- Takes the sag out of the slack run of a conveyor's drive chain by pressing on it from outside.
- Datum: outer face of the side plate.
- Chain: 08B. Its link plates run from 33.8 to 48.3 mm out; pin ends reach 49.5.
- The part sits on a steel sleeve, 14 mm outside and 50 long, standing on the plate. An M8 bolt clamps the sleeve anywhere along a 35 mm slot, which runs across the chain.
- The chain guard's inside is 93.5 mm out.
- Load: only the sag of the slack run; the tight run carries the drive's 295 N.
- The chain slides over it at up to 27 m/min, greased monthly, in a machine that is hosed daily.
- 30 a year.

With so little load a plain slipper will do, and it saves a sprocket and its bearing. I turn it from UHMW polyethylene bar, which slides well on steel and does not mind water.

It is a ring, 40 mm outside and 50 long. The length matches the sleeve and carries the link plates over their whole width, even past the 1 mm chamfer at its end.

The bore is 13.9 mm, a light press on the sleeve, so the ring stays put while the chain slides. The sleeve takes the bolt's clamping force; squeezed directly, the plastic would creep and the bolt would go loose.

There are 13 mm of plastic between chain and sleeve. When the chain has worn a groove, the bolt is slackened and the ring turned to a fresh face. That is the reason for a round part instead of a block.

CAD program (FreeCAD, mm):

```python
"""Chain tensioner. A polyethylene slipper on the slack run, clamped in a slot of the side plate."""

import FreeCAD as App
import Part
from FreeCAD import Vector

PRESS = 0.1  # interference of plastic parts on and in steel
EDGE = 0.5  # chamfer of turned ends and mouths
SLEEVE_D = 14  # steel sleeves take the pull of screws through polyethylene
TENSIONER_D = 40
TENSIONER_L = 50


def mouths(part):
    """The two edges of a ring's bore."""
    circles = [e for e in part.Edges if isinstance(e.Curve, Part.Circle)]
    radius = min(e.Curve.Radius for e in circles)
    return [e for e in circles if abs(e.Curve.Radius - radius) < 1e-6]


outer = TENSIONER_D
bore = SLEEVE_D - PRESS
length = TENSIONER_L
mouth = EDGE
edge = 2 * EDGE

part = Part.makeCylinder(outer / 2, length)
part = part.makeChamfer(edge, [e for e in part.Edges if isinstance(e.Curve, Part.Circle)])
part = part.cut(Part.makeCylinder(bore / 2, length + 2, Vector(0, 0, -1)))
part = part.makeChamfer(mouth, mouths(part))

result = part
Part.show(result)
```
